A bottle filler's tray has a flat bed standing on four posts above a rolling plate, at the corners of a 160 x 150 mm rectangle, with an M5 screw down through each. Between the posts a drive belt runs lengthwise, its top 15.1 mm above the rolling plate, and the bed must clear it yet stay as low as it can; bed, sheets and full bottles weigh 85 N, which may come on two posts alone. We need 240 posts a year, for a place where perfume gets spilt.

The belt decides the height. At 16 mm the bed clears the belt's top by 0.9 mm; at 15 mm it would rub. Anything taller only raises the bottles.

A round tube is enough, turned from 6061 bar: 10 mm outside with a 5.3 mm bore for the M5 screw. That leaves 56 mm² of section, so 43 N on one post gives under 1 MPa, and a screw tightened to 3,000 N about 63 MPa at the chamfered ends. The diameter is there to give the bed a seat around each screw, not for strength.

What matters is that all four are equally long, since a short one would tilt the bed toward the belt. Both ends are faced square, and a 0.3 mm chamfer keeps burrs off the outer edges. The bore's edges are drawn sharp and must be deburred as well, since a burr there would hold the post off its seat.

The part in build123d (millimetres):

```python
"""Bed pillar."""

from build123d import *

BORE = {4: 4.3, 5: 5.3}  # clearance bores by thread, ISO 273 fine
SLEEVE_D = 10
SPACER_CHAMFER = 0.3
BED_PILLAR = 16


def disc(d, z0, z1, mode=Mode.ADD):
    with Locations((0, 0, (z0 + z1) / 2)):
        Cylinder(d / 2, abs(z1 - z0), mode=mode)


d = SLEEVE_D
bore = BORE[5]
length = BED_PILLAR

with BuildPart() as spacer:
    disc(d, 0, length)
    chamfer(spacer.edges().filter_by(GeomType.CIRCLE), SPACER_CHAMFER)
    Hole(bore / 2)

result = spacer.part
```
